- The rear leg of a triangular table base, visible from the room.
- Datum: the leg's vertical axis at the floor. The table top rests on it at 700 mm.
- Two aprons meet it at right angles, on its two inner faces. Each is 20 mm thick and 115 mm high, flush with the leg's top, with its mid-plane 11 mm outside the axis.
- Their tenons are 7.8 mm thick, 89.8 mm high and 24 mm long, centred 642.5 mm up, with corners rounded to 3.5 mm.
- 6 × 25 mm pegs cross each tenon 10 mm from its shoulder, 22 mm above and below its middle.
- Room along the diagonal between the aprons: a slide ends 35 mm from the axis. On the opposite side the top's rim is 40 mm away.
- Load: 250 N down; 100 N sideways at the foot.
- Heated rooms; low cost and weight.
- 100 a year.

The room along the diagonal decides the section. A 46 mm square reaches 32.5 mm from the axis to its corners, inside both the slide's 35 mm and the rim's 40 mm.

Pine is light, cheap and strong enough. Across its corners, the weaker way, a 100 N knock at the foot gives 100 × 585 / 11,500 = 5.1 MPa just under the aprons.

Because the aprons sit 11 mm outside the axis, the two mortises pass each other with 7 mm of wood between them; on the axis they would run into one another. They are 8 × 90 mm and 25 mm deep, leaving 1 mm for glue, with the router's round corners. The peg holes are bored 25 mm deep from the outer faces, right across the mortises.

Below 400 mm the leg tapers to a 26 mm foot, on the two inner faces only. The outer faces stay straight, and the foot stands as far out as it can. The planed square is mortised and tapered on the router, then painted.

The model, in FreeCAD:

```python
"""Crown leg."""

import FreeCAD as App
import Part
from FreeCAD import Vector

HEIGHT = 720
BOARD = 20
EASE = 2
UNDER = HEIGHT - BOARD
PEG_D = 6
PEG_L = 25
LEG = 46
FOOT = 26
TAPER = 400
APRON_H, REVEAL = 115, 2
APRON_Z = UNDER - APRON_H / 2
APRON_OUT = (LEG - BOARD) / 2 - REVEAL  # a diagonal apron's middle, from its legs' middles
TENON = (8, 90, 24)
GLUE_ROOM = 1
MORTISE_R = 3.5  # tenons are rounded to fill their routed mortises
PEG_IN = 10
PEG_Z = (-22, 22)
LEFT, RIGHT = 1, -1


def mortise(thick, high, long):
    """The room for a tenon that enters along +x, with glue room at its end."""
    room = Part.makeBox(long + GLUE_ROOM, thick, high, Vector(0, -thick / 2, -high / 2))
    along = [e for e in room.Edges if abs(e.tangentAt(e.FirstParameter).x) > 0.9]
    return room.makeFillet(MORTISE_R, along)


def eased_square(side, out, z):
    """A square wire with rounded corners, its middle at x = y = out."""
    flat = side / 2 - EASE
    corners = []
    for i, (x, y) in enumerate([(1, 1), (-1, 1), (-1, -1), (1, -1)]):
        centre = Vector(out + x * flat, out + y * flat, z)
        corners.append(Part.makeCircle(EASE, centre, Vector(0, 0, 1), 90 * i, 90 * i + 90))
    edges = []
    for corner, following in zip(corners, corners[1:] + corners[:1]):
        start = corner.valueAt(corner.LastParameter)
        end = following.valueAt(following.FirstParameter)
        edges += [corner, Part.makeLine(start, end)]
    return Part.Wire(edges)


def tapered_leg(head, foot, height, foot_out):
    small = eased_square(foot, foot_out, 0)
    square = eased_square(head, 0, TAPER)
    taper = Part.makeLoft([small, square], True, True)
    upper = Part.Face(square).extrude(Vector(0, 0, height - TAPER))
    return taper.fuse(upper).removeSplitter()


def apron_joint(hand):
    """A diagonal apron's mortise and peg holes in a fixed leg, whose outer arris is at +x, +y."""
    room = mortise(*TENON).translated(Vector(-LEG / 2, -hand * APRON_OUT, APRON_Z))
    pegs = [
        Part.makeCylinder(
            PEG_D / 2,
            PEG_L,
            Vector(PEG_IN - LEG / 2, -hand * LEG / 2, APRON_Z + z),
            Vector(0, hand, 0),
        )
        for z in PEG_Z
    ]
    return room.multiFuse(pegs).rotated(Vector(0, 0, 0), Vector(0, 0, 1), 45 + 45 * hand)


def fixed_leg(*hands):
    leg = tapered_leg(LEG, FOOT, UNDER, (LEG - FOOT) / 2)
    for hand in hands:
        leg = leg.cut(apron_joint(hand))
    return leg.removeSplitter()


result = fixed_leg(LEFT, RIGHT)
Part.show(result)
```
